This part is the carriage of a ceiling stand. A turning column hangs from it: 540 kg, with a tilting moment of up to 3.5 kN m. Sizes count from the turning axis.

Two roller bars, 30 mm wide, lie on top along x at y = ±402, each held by four M10 at x = ±80 and ±210. Underneath sits a slewing ring, centred on a 330 mm diameter, with sixteen M10 on 292. On top stand its gearbox at x = 240 (pilot 70, M8 on an 86 mm square), whose pinion meshes with the ring at module 3; an angle encoder on the axis, body 36; and a belt drive with a 220 x 20 foot centred at (170, 252). A hose arm hangs underneath on four M10, and covers x = −250 to −75 from y = 280 outward. On it six leads, 50 mm wide side by side, come in under the bar and turn up at (−145, 360). A cover on eight pillars leaves 790 x 850 mm. Two limit switches and two stop pins for the turning, a junction board and an earth stud are fixed here too. Indoors; 120 a year.

Ring, gearbox and encoder must agree with each other, so one flat plate carries all three. It is 25 mm steel, laser-cut to 770 x 834 mm, inside the cover and out to the roller bars' outer edges.

Each bar takes half the weight and a share of the tilt: 2.65 + 3.5 / 0.804 = 7.0 kN. At the ring's bolts, 256 mm further in, that bends the plate by 1.8 kN m, or about 22 MPa over its width.

The ring's 3 mm deep seat, the gearbox's pilot and the encoder's bore are milled in one set-up, which fixes the 240 mm gear centres. Four 9 mm holes hold the plate down for this, so no clamp stands in the cutter's way. The remaining holes are drilled in a jig. A notch 60 mm wide lets the leads in through the edge, under the bar, and up. Powder coating finishes it. That takes at least 0.12 mm off a bore, so the ring's seat, the gearbox's pilot, the encoder's bore, the earth stud's seat and all threads are masked.

The model, in CadQuery:

```python
"""Carriage deck, in the room's frame: the turning axis stands at x = -650, y = 0, and the underside lies at z = 2549."""

import math
import cadquery as cq

SIDES = (-1, 1)  # near, far
PITCH = {3: 0.5, 4: 0.7, 5: 0.8}
CLEARANCE = {8: 9, 10: 11}  # ISO 273 medium
LEAD_IN = 0.5

FLOOR_GAP = 50  # from the room's floor up to z = 0
CEILING = 2850 - FLOOR_GAP
SWIVEL_X = -650
SWIVEL_RANGE = (-90, 135)

BOX_PILOT, BOX_HOLES = 70, 43
MODULE = 3
PINION_TEETH, RING_TEETH = 20, 140
SPIGOT = 3
RING_INNER_CIRCLE, RING_SPLIT = 292, 330
ENCODER_D = 36
ENCODER_FLANGE_T = 5
PILLAR_STUD = 8

TRACK_H = 93
FIX_T = 12
HANG_GAP = 14  # under a track, to what hangs from it
RAIL_Z = CEILING - FIX_T - TRACK_H
BEAM_SPAN = 1000
BEAM_Z = RAIL_Z - HANG_GAP - TRACK_H
TRUCK_T, TRUCK_U = 30, 83  # trucks and their rollers inside the tracks
LATERAL_BELT_Y = 290
DRIVE_T = 20
DRIVE_TO_BELT = 48
DECK_TOP, DECK_T = BEAM_Z - HANG_GAP, 25  # the carriage inside its cover
DECK_Z = DECK_TOP - DECK_T
DECK_HALF_X, DECK_HALF_Y = 385, BEAM_SPAN / 2 - TRUCK_U
ARM_X = (-900, -725)
ARM_Y = 280
DECK_NOTCH = (-795, 335, 60)
RING_CAM_R, RING_CAM_LEAD = 58, 6
SWIVEL_PIN_R, SWIVEL_PIN_LEAD = 108, 19
BOARD_HOLES = (45, 30)
FIXTURE_D = 9


def polar(radius, angle):
    return radius * math.cos(math.radians(angle)), radius * math.sin(math.radians(angle))


def tapped(spots, m, length):
    """Blind threads for screws that reach in by length, over a deeper core hole."""
    pitch = PITCH[m]
    depth = length + 2 * pitch
    return spots.cboreHole(round(m - pitch + 0.01, 1), m, depth, depth + 3 * pitch)


# Places on the deck
drive_x = MODULE * (RING_TEETH + PINION_TEETH) / 2  # from the turning axis
drive_foot_y = LATERAL_BELT_Y - DRIVE_TO_BELT + DRIVE_T / 2
drive_foot_screws = [(SWIVEL_X + 170 + s * 62, drive_foot_y) for s in SIDES]  # the gearbox stands beside the swivel ring's bolts
bolt_y = BEAM_SPAN / 2 - TRUCK_U - TRUCK_T / 2
carriage_bolts = [(a * x, s * bolt_y) for s in SIDES for a in SIDES for x in (80, 210)]
box_screws = [(drive_x + a * BOX_HOLES, s * BOX_HOLES) for a in SIDES for s in SIDES]
swivel_switches = [polar(RING_CAM_R, end + s * RING_CAM_LEAD) for s, end in zip(SIDES, SWIVEL_RANGE)]
deck_pins = [polar(-SWIVEL_PIN_R, end + s * SWIVEL_PIN_LEAD) for s, end in zip(SIDES, SWIVEL_RANGE)]
arm_screws = [(x, y) for x in (ARM_X[0] + 20, ARM_X[1] - 20) for y in (ARM_Y + 20, ARM_Y + 90)]
pan_pillars = [(a * 320, s * y) for s in SIDES for a in SIDES for y in (40, 345)]
board_pillars = [(-900 + a * BOARD_HOLES[0], -150 + s * BOARD_HOLES[1]) for a in SIDES for s in SIDES]

room = cq.Workplane("XY", origin=(0, 0, DECK_TOP))
swivel = cq.Workplane("XY", origin=(SWIVEL_X, 0, DECK_TOP))
underside = cq.Workplane(cq.Plane((SWIVEL_X, 0, DECK_Z), (1, 0, 0), (0, 0, -1)))

# Plate with its notch
left, right, (x, end, width) = SWIVEL_X - DECK_HALF_X, SWIVEL_X + DECK_HALF_X, DECK_NOTCH
part = (
    cq.Workplane("XY", origin=(0, 0, DECK_Z))
    .polyline([
        (left, -DECK_HALF_Y), (right, -DECK_HALF_Y), (right, DECK_HALF_Y), (x + width / 2, DECK_HALF_Y),
        (x + width / 2, end), (x - width / 2, end), (x - width / 2, DECK_HALF_Y), (left, DECK_HALF_Y),
    ])
    .close()
    .extrude(DECK_T)
)
part = part.edges("|Z").filter(lambda e: abs(e.Center().y - end) < 1).fillet(15)
part = part.edges("|Z and (<Y or >Y)").fillet(5)

# for the slewing ring; with the gearbox's pilot it sets the mesh
part = part.copyWorkplane(underside).pushPoints([(0, 0)]).hole(RING_SPLIT, SPIGOT)
part = part.faces("<Z").edges("%CIRCLE").edges(cq.selectors.RadiusNthSelector(-1)).chamfer(LEAD_IN)

# Holes right through, about the turning axis
part = (
    part.copyWorkplane(swivel)
    .pushPoints([(drive_x, 0)]).cskHole(BOX_PILOT, BOX_PILOT + 2 * LEAD_IN, 90)
    .pushPoints([(0, 0)]).hole(ENCODER_D)
    .rarray(2 * 230, 2 * 210, 2, 2).hole(FIXTURE_D)
    .polarArray(RING_INNER_CIRCLE / 2, 11.25, 360, 16).hole(CLEARANCE[10])
    .pushPoints(carriage_bolts).hole(10)
    .pushPoints(box_screws).hole(8)
    .pushPoints(swivel_switches).hole(12)
    .pushPoints(deck_pins).hole(16)
)

# Holes right through, for the lateral drive and the arm
part = (
    part.copyWorkplane(room)
    .pushPoints(drive_foot_screws).hole(CLEARANCE[8])
    .pushPoints(arm_screws).hole(10)
)

# Blind threads
part = tapped(part.copyWorkplane(underside).pushPoints(pan_pillars), 5, PILLAR_STUD)
part = tapped(part.copyWorkplane(room).pushPoints([(-930, 230)]), 5, 8)  # earth stud
part = tapped(part.copyWorkplane(room).pushPoints(board_pillars), 3, 6)
part = tapped(part.copyWorkplane(swivel).pushPoints([(-24, 0), (24, 0)]), 4, 12 - ENCODER_FLANGE_T)  # encoder screws

result = part
```
